A prosthetic forearm needs a seat at its wrist end for a steel coupling that can be replaced when it wears. This part is that seat. 300 a year.

Depths are in mm from the coupling's open face, toward the elbow.
- Coupling: 41.34 diameter, 21 long, with a 1.5 mm floor and three holes for M3 on a 9 mm radius.
- Three M3 x 10 button-head screws come from the elbow side. Their thread begins at the inner side of the coupling's floor and needs at least 4 mm of engagement.
- An electric plug with an 8 mm tail passes along the axis.
- Forearm shell, nylon: end face at 1.2, outside 50 diameter, bore 45.3 down to 26. This part stays in it for good.
- Loads: 152 N pulling out, 500 N pushing in, and 1.1 N m of twist. Sweat may reach it.

The part fills a narrow ring of space between a steel cup and a nylon bore, and stays there. I turn it from 6061-T6, which is light and strong enough here, and bond it in.

A bare ring won't do. With sweat between them, the steel coupling would make the aluminium corrode, and the crust could jam the coupling in its 0.08 mm gap, so that it no longer comes out. So the ring is anodised all over, 15 µm thick, before it is bonded in, and the coupling goes in greased. The layer takes only about 0.015 mm of the 0.16 mm play on the diameter.

The bore is 41.5 mm, so the coupling slides in and out. The outside is 45 mm, which leaves a 1.75 mm wall and 0.15 mm all round for resin. Three grooves, 2 mm wide and 0.5 deep, key the resin against pulling out. A 47.5 mm lip, 1.2 thick, lies on the shell's end face and sets the depth. It also takes the push directly: 500 N on about 160 mm² is 3 MPa.

The floor is 4 mm thick. With the coupling's 1.5 mm, that leaves 4.5 mm of a 10 mm screw for the thread. Its 10 mm centre hole clears the plug's tail, and three 3.2 mm holes are drilled in a jig.

The model, in build123d:

```python
"""Lamination ring. z runs toward the hand; the coupling's open face, from which the brief measures depth, lies at z = -8.5."""

import math
from build123d import *

WRIST_BOLT_R = 9
RING_FACE, RING_LIP, RING_D, RING_END, COUPLING_D, COUPLING_FLOOR = -8.5, (47.5, 1.2), 45, -33.5, 41.5, (-29.5, -28)
SHELL_FACE = RING_FACE - RING_LIP[1]


def polar(radius, angle):
    return radius * math.cos(math.radians(angle)), radius * math.sin(math.radians(angle))


def rod(d, start, end):
    way = Vector(end) - Vector(start)
    return Solid.make_cylinder(d / 2, way.length, Plane(start, z_dir=way))


def turned(outline):
    """A solid of revolution about z from radius, z points."""
    return Solid.revolve(Face(Wire.make_polygon([(r, 0, z) for r, z in outline])), 360, Axis.Z)


def wrist_bolts():
    return [polar(WRIST_BOLT_R, 120 * k) for k in range(3)]


RING_GROOVES = (-15, -21, -27)  # keys for the resin, 2 wide


def ring_outline():
    r, bore, lip = RING_D / 2, COUPLING_D / 2, RING_LIP[0] / 2
    keys = [point for z in RING_GROOVES[::-1] for point in ((r, z - 1), (r - 0.5, z - 1), (r - 0.5, z + 1), (r, z + 1))]
    return [(5, RING_END), (r - 0.5, RING_END), (r, RING_END + 0.5), *keys, (r, SHELL_FACE), (lip, SHELL_FACE), (lip, RING_FACE - 0.4), (lip - 0.4, RING_FACE), (bore + 0.3, RING_FACE), (bore, RING_FACE - 0.3),
            (bore, COUPLING_FLOOR[0]), (5, COUPLING_FLOOR[0])]


# Anodised all over, 15 µm thick, before it is bonded in
with BuildPart() as ring:
    add(turned(ring_outline()))
    add([rod(3.2, (*at, RING_END), (*at, COUPLING_FLOOR[0])) for at in wrist_bolts()], mode=Mode.SUBTRACT)

result = ring.part
```
